- Small sliding lever that stays in the head of a locking screw on a bench vise.
- The head is 15 mm in diameter, with an 8 mm cross hole through its middle.
- A cast wall stands 12 mm from the screw's axis. With the lever pushed fully out to one side, its short end must turn past that wall.
- A hand pushes 150 N, about 52 mm from the axis, to reach 7.8 N m.
- After each half turn the lever is slid through to the other side, so both ends must serve as handle and as stop.
- Damp air, bare hands. Two per vise make 40,000 a year, at a few cents each.

A length of straight wire does this job if its ends can be made wider than the hole. They must pass the hole first, so the wire is cropped and plated, put through the screw and only then pinched.

At the head's surface the lever is 44.5 mm, so 150 N bends a 6.35 mm wire to about 265 MPa. Soft wire could stay bent; I use drawn bolt steel 23MnB4 and do not anneal it.

The bar is 67 mm long. Each end flattens over 6 mm and flares to 9.5 mm, but is wider than the 8 mm hole only for its last 2 mm. So the pinched end sinks partly into the head and stands out just 1.5 mm, and its corners pass the wall by about 2 mm. The other end then reaches 58 mm from the axis.

The model, in build123d:

```python
"""Lock bar."""

from build123d import *

BAR_D = 6.35
BAR_L = 67
PINCH_L = 6
PINCH_ROOT_W = 7
PINCH_W = 9.5
PINCH_T = 2.4

plain = BAR_L / 2 - PINCH_L
with BuildPart() as bar:
    with BuildSketch(Plane.YZ.offset(plain)):
        Circle(BAR_D / 2)
    with BuildSketch(Plane.YZ.offset(plain + 2.5)):
        Ellipse(PINCH_ROOT_W / 2, BAR_D / 2)
    with BuildSketch(Plane.YZ.offset(BAR_L / 2)):
        Ellipse(PINCH_W / 2, PINCH_T / 2)
    loft(ruled=True)
    mirror(about=Plane.YZ)
    Cylinder(BAR_D / 2, 2 * plain, rotation=(0, 90, 0))

result = bar.part
```
